This cap closes the top of the spin coater's spindle housing. It also plugs the hole in the spill bowl round it, so that solvent stays above and the electrics stay dry. The bowl belongs to the cabinet, which must be centred on the spindle without metal contact.

Zero is the housing's top face, on the axis.
- Housing: 51.97 mm outside, four M3 threads on a 42 mm circle.
- A wave washer, 31.6 × 26.4 mm, lies 1.6 mm deep on the upper bearing and must be held down against 50 N.
- Spindle: 11.95 mm, at 6,000 rpm, sealed by a 12 × 22 × 7 mm lip seal.
- Bowl neck: bore 86 mm, outside 92 mm, from −9.6 to +2.4 mm, sealed by an 80 × 3 mm O-ring.
- A spinning collar covers the middle: its underside is at 10.9 mm, and its skirt, 52 to 56 mm across, comes down to 7.9 mm.

Liquids are photoresist, PGMEA and isopropanol. Quantity: 100 a year.

One turned piece of 6061 does all the jobs, because its register, O-ring groove and seal seat must share an axis.

A 52 mm recess, 5 mm deep, fits over the housing, and its flat floor holds down the wave washer. The outside is 85.7 mm, 0.15 mm short of the neck all round. The O-ring sits in a groove with an 81 mm floor, which leaves it 2.5 mm of room, so it is squeezed by 17%. It seals and centres the cabinet, and no metal touches. The 92 mm rim covers the neck's edge with a 1.6 mm gap.

The plate is 6 mm thick at the screws. With a 1 mm bonded seal and a 3 mm head they reach 10 mm, 0.9 mm under the collar. From there outward the top falls by 1 mm, so spills run into the bowl and away from screws and shaft.

A 28 mm boss rises 3 mm further, which gives the lip seal its full 7 mm seat and lifts its edge above standing liquid.

The part in CadQuery (millimetres):

```python
"""Bearing cap. It presses the wave washer on the upper bearing. Its rim plugs the well's neck, centres the cabinet and steadies the spindle.
Its boss holds a lip seal over the bearing, its screws are sealed, and its top falls toward the well."""

import cadquery as cq

CLEAR = {3: 3.4, 4: 4.5, 5: 5.5, 6: 6.6}  # clearance holes
LEAD_IN, EDGE = 0.5, 0.3
WELL_NECK_D = 92
WELL_NECK_BORE = 86
HOUSING_D = 52
SEAL_W = 7
CAP_T, CAP_CIRCLE, CAP_BORE, CAP_SEAL_D, CAP_BOSS_D, CAP_BOSS_H = 6, 42, 19.5, 22, 28, 3
CAP_SKIRT, CAP_LIP, CAP_PLAY, CAP_FLAT_D, CAP_FALL = 5, 2, 0.3, 51, 1
CAP_GROOVE_D = 81
CAP_GROOVE_Z = -3
CAP_GROOVE_W = 3.5


def land(r, low, high, below=0, above=0, slope=1):
    """One diameter of a turned outline, with a chamfer below and above: negative in a bore, and slope times as long as deep."""
    start = [(r - below, low), (r, low + abs(below) * slope)] if below else [(r, low)]
    finish = [(r, high - abs(above) * slope), (r - above, high)] if above else [(r, high)]
    return start + finish


CAP_TOP = CAP_T + CAP_BOSS_H
CAP_OUTSIDE = [*land((WELL_NECK_BORE - CAP_PLAY) / 2, -CAP_SKIRT, CAP_T - CAP_LIP, LEAD_IN), *land(WELL_NECK_D / 2, CAP_T - CAP_LIP, CAP_T - CAP_FALL, EDGE, EDGE),
               (CAP_FLAT_D / 2, CAP_T), *land(CAP_BOSS_D / 2, CAP_T, CAP_TOP, 0, EDGE)]
CAP_INSIDE = [*land(HOUSING_D / 2, -CAP_SKIRT, 0, -LEAD_IN), *land(CAP_BORE / 2, 0, CAP_TOP - SEAL_W), *land(CAP_SEAL_D / 2, CAP_TOP - SEAL_W, CAP_TOP, 0, -EDGE, slope=3)]

groove = (
    cq.Workplane("XY", origin=(0, 0, CAP_GROOVE_Z))
    .circle(CAP_GROOVE_D)
    .circle(CAP_GROOVE_D / 2)
    .extrude(CAP_GROOVE_W)
)

cap = (
    cq.Workplane("XZ")
    .polyline([*CAP_OUTSIDE, *reversed(CAP_INSIDE)])
    .close()
    .revolve(360, (0, 0, 0), (0, 1, 0))
    .cut(groove)
    .copyWorkplane(cq.Workplane("XY", origin=(0, 0, CAP_TOP)))
    .polarArray(CAP_CIRCLE / 2, 45, 360, 4)
    .hole(CLEAR[3])
)

result = cap
```
